A hose coupler's shut lever needs a lock that keeps it from being dragged open.

- Two ears stand either side of the lever, 18.5 mm apart inside and 33 mm over the outside. Each has a 4 mm hole, in line with the other. The nearest edge of an ear is 5.4 mm from the hole's centre.
- The lever's heel rises against whatever lies between the ears, 13.5 mm from the lever's pivot.
- Allow for a snag of 30 N on the pull ring, whose eye in the lever is 97 mm from the pivot: 215 N at mid-span.
- It is put in and pulled out by hand, with gloves and no tool, and must not shake out.
- When idle it hangs on a ring of 2 mm wire and must stay there.
- Outdoors, wet and muddy; 10,000 a year.

One bent wire can be both bolt and spring: a hairpin of 2 mm spring steel, all in one plane so that a wire former makes it in one pass.

The straight leg is 40 mm long, enough to pass through both ears. At mid-span 215 N gives 215 x 18.5 / 4 = 994 N·mm, about 1,270 MPa. Hard-drawn spring wire carries that, though a much harder snag will bend it.

The other leg is waved. Its first wave leaves 1.6 mm to the straight leg and must open about 2 mm to pass an ear's edge, so it snaps over and resists shaking out. The second wave leaves 0.6 mm. Both gaps are under 2 mm, which keeps an idle clip on its ring.

The loop has a 7 mm radius, which gives the glove something to pull. The waves are bent at 4 mm, so no inside radius is under 1.5 wire diameters. Zinc plating, then baking, protects the wire.

The model, in OpenSCAD:

```openscad
// Safety clip. The straight leg lies on +x, the loop at the origin.

$fn = 96;

WIRE_D = 2;
CLIP_LEG = 40;
// angle, bend radius, straight after the bend
CLIP_BENDS = [[235, 7, 7], [-110, 4, 2], [90, 4, 8], [-75, 4, 8]];

// The point at a distance and direction (degrees) from another.
function polar(point, radius, angle) =
    point + radius * [cos(angle), sin(angle)];

// Stations [point, heading] along the wire from bend i to its tip.
function bend_path(end, heading, i = 0) =
    i == len(CLIP_BENDS) ? [[end, heading]] :
    let (
        angle = CLIP_BENDS[i][0],
        bend_r = CLIP_BENDS[i][1],
        straight = CLIP_BENDS[i][2],
        // positive angles bend clockwise
        side = 90 * sign(angle),
        center = polar(end, bend_r, heading - side),
        bend_end = polar(center, bend_r, heading + side - angle),
        steps = ceil($fn * abs(angle) / 360)
    )
    concat(
        [for (s = [0 : steps])
            let (a = angle * s / steps)
            [polar(center, bend_r, heading + side - a), heading - a]],
        bend_path(polar(bend_end, straight, heading - angle),
                  heading - angle, i + 1)
    );

// Round wire swept along stations in the XY plane.
module sweep_wire(path, d) {
    n = $fn;
    last = len(path) - 1;

    points = [
        for (station = path, k = [0 : n - 1])
            let (
                t = 360 * k / n,
                p = polar(station[0], d / 2 * cos(t), station[1] + 90)
            )
            [p[0], p[1], d / 2 * sin(t)]
    ];
    sides = [
        for (i = [0 : last - 1], k = [0 : n - 1])
            let (next = (k + 1) % n)
            [i * n + k, (i + 1) * n + k, (i + 1) * n + next, i * n + next]
    ];
    start_cap = [for (k = [0 : n - 1]) k];
    end_cap = [for (k = [n - 1 : -1 : 0]) last * n + k];

    polyhedron(points, concat([start_cap], sides, [end_cap]), convexity = 6);
}

module clip() {
    wire = concat([[[CLIP_LEG, 0], 180]], bend_path([0, 0], 180));
    sweep_wire(wire, WIRE_D);
}

clip();
```
